A swinging arm carries each drive wheel of a small robot, and its gearcase needs a cover: two per robot, 200,000 a year. Datum: the arm's pivot axis, x towards the wheel, z outward.

The case's rim is at z 19. There its outline joins a radius of 14 at the pivot to one of 20.1 at the wheel's axle, x 50, and its walls are 1.7 thick; draft widens the outline to 14.2 and 20.3 at the case's foot, z 0. It has pilot holes for 2.2 screws at (20, ±13.2) and (36.5, ±15.6). Two fixed 2 mm gear pins end in this part: at x 14, up to z 19, with a gear that ends at z 12.6, and at x 29, up to z 20.5. The axle's outer bush, 9 x 5 long, sits at z 19 to 24. The wheel's hub starts at z 24.3.

The arm swings 26 degrees in a fixed bore of 8.2, in a wall whose face is at z 22.3. The bush takes up to 50 N. Grease stays in, dust out.

Bush, gear pins and pivot have to stay in line under load, so I mould the cover in nylon with 30 % glass. The plate is 2.5 mm thick. Round the bush it grows into a boss of 13 mm that ends at z 24, 0.3 mm short of the wheel's hub. The bore is 8.94 mm, a light press; 50 N on a wall of 2 mm is little.

The first gear ends far below the rim. A boss therefore reaches down to z 12.8 and supports its pin right beside the gear; the pin ends at the plate's inner face, so a hole in the plate alone wouldn't hold it. The second pin only needs a hole.

On the outside stands the trunnion, 8 mm across and 3 mm long, cored so that its wall is 2 mm and doesn't sink. Its shoulder keeps 0.2 mm from the fixed wall. All four screws lie towards the wheel, so a short spigot inside the case's wall locates the pivot end.

The part in CadQuery (millimetres):

```python
"""Gearcase cover."""

import math
import cadquery as cq

WALL = 2.5
DRAFT = 1
FAR = 170  # beyond the body
SMALL_CLEAR = 2.6
HEAD_ROOM = 4.8
ARM_X = 84
WHEEL_STAGES = [(0.5, 12, 44), (0.5, 12, 48), (0.7, 12, 48)]  # module, teeth of pinion and wheel
GEAR_X = [sum(m * (a + b) / 2 for m, a, b in WHEEL_STAGES[:k]) for k in (1, 2, 3)]
ARM_L = GEAR_X[-1]
FIRST_GEAR_Z = (3.4, 7.4, 12.6)
CASE_R, CASE_H = (14.2, 20.3), 19
TRUNNION_D = 8
CASE_SCREWS = [(20, 13.2), (36.5, 15.6)]
GEAR_PIN_D, GEAR_PIN_L, GEAR_PIN_Z = 2, 18, (1, 2.5)
BUSH_D, BUSH_L, BUSH_Z = 9, 5, 19
BAY_X = (83.5, 106.3, 125)  # inner faces of a wheel's bay: beside the arm, and outside the wheel


def discs(diameter, z, *places):
    return cq.Workplane("XY", origin=(0, 0, z)).pushPoints(places or [(0, 0)]).circle(diameter / 2)


def link(r0, r1, length, z):
    """Two circles on the x axis and their tangents."""
    sine = (r0 - r1) / length
    cosine = math.sqrt(1 - sine ** 2)
    a, b = (r0 * sine, r0 * cosine), (length + r1 * sine, r1 * cosine)
    return (
        cq.Workplane("XY", origin=(0, 0, z))
        .moveTo(*a)
        .threePointArc((-r0, 0), (a[0], -a[1]))
        .lineTo(b[0], -b[1])
        .threePointArc((length + r1, 0), b)
        .close()
    )


def case_outline(inset):
    return link(CASE_R[0] - inset, CASE_R[1] - inset, ARM_L, CASE_H)


def case_screws():
    return [(x, way * y) for x, y in CASE_SCREWS for way in (1, -1)]


top = CASE_H + WALL
first, second, axle = [(x, 0) for x in GEAR_X]
shoulder = BAY_X[1] - ARM_X - 0.2

spigot = (
    case_outline(2).extrude(-1.5)
    .cut(case_outline(3.2).extrude(-1.5))
    .intersect(cq.Workplane("XY", origin=(14 - FAR / 2, 0, 0)).box(FAR, FAR, FAR))
)

cover = (
    case_outline(0.2).extrude(WALL)
    .union(spigot)
    .union(discs(5.4, CASE_H, first).extrude(FIRST_GEAR_Z[2] + 0.2 - CASE_H, taper=DRAFT))
    .union(discs(TRUNNION_D + 4, top).extrude(shoulder - top))
    .union(discs(TRUNNION_D, shoulder).extrude(3))
    .union(discs(BUSH_D + 4, top, axle).extrude(BUSH_Z + BUSH_L - top))
    .cut(discs(TRUNNION_D - 4, shoulder + 3).extrude(top - 0.5 - (shoulder + 3), taper=DRAFT))
    .cut(
        discs(GEAR_PIN_D + 0.04, FIRST_GEAR_Z[2], first)
        .extrude(GEAR_PIN_Z[0] + GEAR_PIN_L + 0.2 - FIRST_GEAR_Z[2])
    )
    .cut(discs(GEAR_PIN_D + 0.04, CASE_H, second).extrude(GEAR_PIN_Z[1] + GEAR_PIN_L + 0.1 - CASE_H))
    .cut(discs(BUSH_D - 0.06, CASE_H, axle).extrude(WALL + 4))
    .cut(discs(SMALL_CLEAR, CASE_H, *case_screws()).extrude(WALL + 4))
    .cut(discs(HEAD_ROOM - 0.2, top - 1.5, *case_screws()).extrude(1.5))
)

result = cover
```
